- Closes the motor end of a robot's shoulder, where a technician reaches brake, encoder and cables.
- Datum: the barrel's axis and its flat end face.
- The opening is 114 mm across; the end face is 140 mm across outside.
- Six M3 threads, 6.5 deep, lie on a 126 mm circle, the first at 30°.
- IP40: no 1 mm wire may get in.
- Students work near it, so no sharp edges and no screw heads standing out.
- It carries no load beyond a knock or a hand.
- Indoor use, beside white painted metal.
- 500 a year, taken off for service a few times in the arm's life.

A light, smooth lid with sunk screws, 500 times a year, suits injection moulding in ABS. Coloured plastic needs no paint beside the white metal.

The cover is 140 mm across, flush with the barrel's end. It stands 7 mm high at the rim and 9 mm in the middle. The crown stiffens the flat disc against a hand and hides slight sink marks. Apart from the bosses the wall is an even 2.5 mm, so it cools evenly, and the side leans in by 0.4 mm to leave the mould. A 5 mm radius rounds the edge.

Each screw passes a boss that stands on the metal face. Its head bears on 2.5 mm of plastic, and the well above it is deep enough to hide the 3 mm head. The bosses take the clamping force, so tightening can't dish the cover. The rim lies on the face all round and closes the joint.

The model, in build123d:

```python
"""Shoulder cover."""

import math
from dataclasses import dataclass
from functools import cache
from build123d import *

X, Y, Z, ORIGIN = Vector(1, 0, 0), Vector(0, 1, 0), Vector(0, 0, 1), Vector(0, 0, 0)
PITCH = {2: 0.4, 3: 0.5, 4: 0.7, 5: 0.8, 6: 1, 8: 1.25, 10: 1.5, 12: 1}  # ISO 261 coarse; M12 is fine
CLEAR = {2: 2.4, 3: 3.4, 4: 4.5, 5: 5.5, 6: 6.6, 8: 9}  # ISO 273 medium
CAP_HEAD = {2: (3.8, 1.5), 3: (5.5, 2.5), 4: (7, 3), 5: (8.5, 4), 6: (10, 5), 8: (13, 6), 10: (16, 8)}  # ISO 4762: head, key
COVER_WALL = 2.5


@dataclass(frozen=True, eq=False)
class Holes:
    """Like holes, drilled at spots against the way out. kind: plain, tapped or reamed. head: a counterbore's diameter and depth."""

    spots: list
    out: Vector
    d: float
    depth: float
    kind: str = "plain"
    through: bool = False
    head: tuple = None

    @property
    def drill(self):
        return round({"tapped": self.d - PITCH.get(self.d, 0) + 0.01, "reamed": self.d - 0.2}.get(self.kind, self.d), 1)

    @property
    def drilled(self):
        """How deep the drill cuts its full diameter."""
        return self.depth + (0.5 if self.through else {"tapped": 3 * PITCH.get(self.d, 0), "reamed": 1}.get(self.kind, 0))


def circle_of(angles, diameter, centre=ORIGIN, axis=Z, first=0):
    """Points on a pitch circle, from a count or a list of angles. They run from x to y about z, x to z about y, and y to z about x."""
    u, v = (X, Y) if axis.Z else (X, Z) if axis.Y else (Y, Z)
    angles = [first + 360 * k / angles for k in range(angles)] if isinstance(angles, int) else angles
    return [Vector(centre) + (u * math.cos(math.radians(a)) + v * math.sin(math.radians(a))) * (diameter / 2) for a in angles]


def frame(at, out, across=None):
    """The place of a piece whose z points out, and whose x points across."""
    return Location(Plane(origin=at, x_dir=across or (Y if abs(out.X) > 0.99 else X - out * out.X), z_dir=out))


J2_COVER_D = 140
J2_COVER_CIRCLE = 126
COVER_H, COVER_CROWN, COVER_EDGE, COVER_SEAT = 7, 2, 5, 2.5  # height at the rim, rise of the crown, radius of the edge, plastic under the screw heads


def corners(section):
    """The corners (radius, z) of a half section, with its chamfers cut."""
    points, out = [Vector(p[0] / 2, p[1]) for p in section], []
    for k, (here, given) in enumerate(zip(points, section)):
        near = [points[k - 1], points[(k + 1) % len(points)]]
        out += [here + (p - here).normalized() * given[2] for p in near] if len(given) > 2 else [here]
    return [(p.X, p.Y) for p in out]


def half(section):
    """The sketch of a half section, to revolve about z."""
    return Face(Wire.make_polygon([(r, 0, z) for r, z in corners(section)]))


def spun(section, at=ORIGIN, out=Z):
    return frame(at, out) * Solid.revolve(half(section), 360, Axis.Z)


def rod(d, at, out, length, draft=0):
    return spun([(0, 0), (d, 0), (d - 2 * length * math.tan(math.radians(draft)), length), (0, length)], at, out)


def screw_wells(threads, height):
    """For a moulded cover on these threads: the bosses inside it, and the sunk screw holes outside."""
    well = CAP_HEAD[threads.d][0] + 1
    hole = [(0, -1), (CLEAR[threads.d], -1), (CLEAR[threads.d], COVER_SEAT), (well, COVER_SEAT), (well + height / 20, height), (0, height)]
    return [rod(well + 3.4, p - threads.out * 2, threads.out, height, -1.5) for p in threads.spots], [spun(hole, p, threads.out) for p in threads.spots]


@cache
def round_cover_halves(diameter, circle):
    bosses, wells = screw_wells(Holes(circle_of(6, circle, first=30), Z, 3, 0), 14)
    shapes = []
    for wall, cuts in ((0, wells), (COVER_WALL, bosses)):
        r, h, foot = diameter / 2 - wall, COVER_H - wall, -bool(wall)
        with BuildPart() as part:
            with BuildSketch(Plane.XZ) as sketch:
                with BuildLine():
                    Polyline((0, h + COVER_CROWN), (0, foot), (r, foot), (r, 1.5), (r - 0.4, h))
                    TangentArc((0, h + COVER_CROWN), (r - 0.4, h), tangent=(1, 0))
                make_face()
                fillet([v for v in sketch.vertices() if abs(v.Y - h) < 0.01], COVER_EDGE - wall)
            revolve(axis=Axis.Z)
            add(cuts, mode=Mode.SUBTRACT)
        shapes.append(part.part)
    return shapes


def hollowed(outside, room):
    with BuildPart() as part:
        add(outside)
        add(room, mode=Mode.SUBTRACT)
    return part.part


result = hollowed(*round_cover_halves(J2_COVER_D, J2_COVER_CIRCLE))
```
